Inside an optical module's nose, this part guides an MPO plug onto a fibre ferrule and latches it against a 90 N pull on the cable. Taking the ferrule's face as zero and the plug's side as negative, the ferrule is 6.4 x 2.5 mm with pins 2.2 mm proud; the plug needs an opening 8.7 x 5.1 mm with a keyway 3.1 mm wide and 0.8 mm deep, has side ridges 9.54 mm across that are caught at -8.3, and brings a sleeve that closes over 10.9 mm from the tips back to -7.2. The two-part metal case gives a mouth 12.8 x 8.3 mm and, from -0.9 to 1.2, a slot 14.8 mm wide, open to one side for fitting. The case's lid, opposite the keyway, then closes the slot 2.95 mm from the ferrule's axis, with a recess 10.1 mm wide and 0.5 mm deep over the port. Yearly quantity: 200,000.

Spring arms, guides and a ferrule seat in one piece point to injection moulding. I use PBT with 30% glass for stiffness.

Ears 14.6 mm wide sit in the case's slot and pass the cable's pull to the metal. From them two arms run forward, 3.2 mm high and 0.8 mm thick, growing to 1.1 mm at the root and thinning to 0.6 mm where the sleeve closes over them. Their hooks stand 8.8 mm apart, so each arm spreads 0.37 mm as the ridges pass. The hooks' 45 degree slopes let go by themselves; only the plug's sleeve, closing over the tips, locks them. At 90 N each arm carries 45 / (0.6 × 3.2) ≈ 23 MPa in tension. The ridges also pull about 0.57 mm inside the arm's middle, and if the sleeve does no more than stop the hooks from spreading, that adds 45 × 0.57 / (3.2 × 0.6² / 6) ≈ 134 MPa of bending. Together that is more than the 130 MPa or so that this PBT bears, so the arms rely on the sleeve to keep them straight, and a pull test must confirm it.

Channels for the ridges cut the port's sides away and leave four corner guides. They begin at -5.4 with 1 mm of lead-in, so the plug is in line 2.2 mm before it meets the pins.

Six crush ribs, each pinching by 0.03 mm, centre the part on the ferrule.

CAD program (CadQuery, mm):

```python
"""MPO receptacle."""

import cadquery as cq

WALL = 0.8
CORNER_R = 0.4
GAP = 0.1
NOSE_SEAM_Z = 7.2
PORT_Z = 4.25
PORT_W = 8.7
PORT_H = 5.1
KEY_W = 3.1
KEY_H = 0.8
MOUTH_H = 8.3
CATCH_TO_FERRULE = 8.3
RIDGE_W = 9.54
CATCH_GAP, CATCH_L, LATCH_GAP, LATCH_H, LATCH_ROOT = 8.8, 1.1, 9.7, 3.2, 1.1
LATCH_SPAN, SLEEVE_X = 10.9, -7.2  # the plug's sleeve slides over the arms' tips, so far from the ferrule's face
SOCKET_X, SOCKET_EAR, GUIDE_X = (-0.9, 0.3, 1.1), 7.3, -5.4  # ring's front, floor and back, from the ferrule's face
CHANNEL_H, CHANNEL_W, LEAD_L, LEAD_IN, RIB_R, RIB_PINCH = 3.8, 0.9, 1, (0.3, 0.55), 0.4, 0.03  # lead-in: at the sides, above and below
MT_W = 6.4
MT_H = 2.5
PIN_PITCH = 4.6


def rounded_rect(width, height, radius):
    """A centred rectangle with rounded corners."""
    return cq.Sketch().rect(width, height).vertices().fillet(radius).reset()


front, floor, back = SOCKET_X
top, bottom, arm, span, tip = PORT_H / 2 + WALL, -MOUTH_H / 2, LATCH_GAP / 2, LATCH_SPAN / 2, -CATCH_TO_FERRULE - CATCH_L
foot, crest = ((width - RIDGE_W) / 2 - CATCH_TO_FERRULE for width in (LATCH_GAP, CATCH_GAP))

socket = (
    cq.Workplane("YZ", origin=(back, 0, (top + bottom) / 2))
    .placeSketch(rounded_rect(LATCH_GAP, top - bottom, 0.3))
    .extrude(GUIDE_X - back)
)
ears = (  # ears, which the shell holds
    cq.Workplane("YZ", origin=(back, 0, 0))
    .placeSketch(rounded_rect(2 * SOCKET_EAR, 2 * (NOSE_SEAM_Z - PORT_Z) - GAP, 0.3))
    .extrude(front - back)
)
socket = socket.union(ears)

# The port guides the plug by its four corners before the pins meet it
for width, height, z in ((PORT_W, PORT_H, 0), (KEY_W, 2 * KEY_H, -PORT_H / 2)):
    opening = rounded_rect(width, height, CORNER_R)
    mouth = rounded_rect(width + 2 * LEAD_IN[0], height + 2 * LEAD_IN[1], CORNER_R)
    port = cq.Workplane("YZ", origin=(floor, 0, z)).placeSketch(opening).extrude(GUIDE_X - floor)
    lead_in = (
        cq.Workplane("YZ", origin=(GUIDE_X, 0, z))
        .placeSketch(mouth, opening.moved(cq.Location(cq.Vector(0, 0, LEAD_L))))
        .loft()
    )
    socket = socket.cut(port).cut(lead_in)

channels = (  # channels for the plug's ridges
    cq.Workplane("XY")
    .pushPoints([((back + GUIDE_X) / 2, s * (arm - CHANNEL_W / 2)) for s in (1, -1)])
    .box(back - GUIDE_X, CHANNEL_W, CHANNEL_H)
)
socket = socket.cut(channels)

arms = (  # latch arms: the plug's sleeve locks them, and once it is drawn back their slopes let go
    cq.Workplane("XY", origin=(0, 0, -LATCH_H / 2))
    .polyline([(floor, arm), (foot, arm), (crest, CATCH_GAP / 2), (crest - GAP, CATCH_GAP / 2), (tip, arm + GAP / 2), (tip, span - 2 * GAP),
               (crest, span), (SLEEVE_X, span), (SLEEVE_X + 0.4, arm + WALL), (front, arm + LATCH_ROOT),
               (front, arm + 2 * LATCH_ROOT), (floor, arm + 2 * LATCH_ROOT)])
    .close()
    .extrude(LATCH_H)
    .edges(cq.selectors.NearestToPointSelector((front, arm + LATCH_ROOT, 0)))
    .fillet(0.5)
)
socket = socket.union(arms).union(arms.mirror("XZ"))

ferrule = (  # crush ribs centre the ferrule, and keep the receptacle on it
    cq.Sketch()
    .rect(MT_W + 2 * GAP, MT_H + 2 * GAP)
    .rarray(PIN_PITCH, MT_H + 2 * (RIB_R - RIB_PINCH), 2, 2)
    .circle(RIB_R, mode="s")
    .reset()
    .push([(s * (MT_W / 2 + RIB_R - RIB_PINCH), 0) for s in (1, -1)])
    .circle(RIB_R, mode="s")
    .reset()
)
socket = socket.cut(cq.Workplane("YZ").placeSketch(ferrule).extrude(back))

result = socket
```
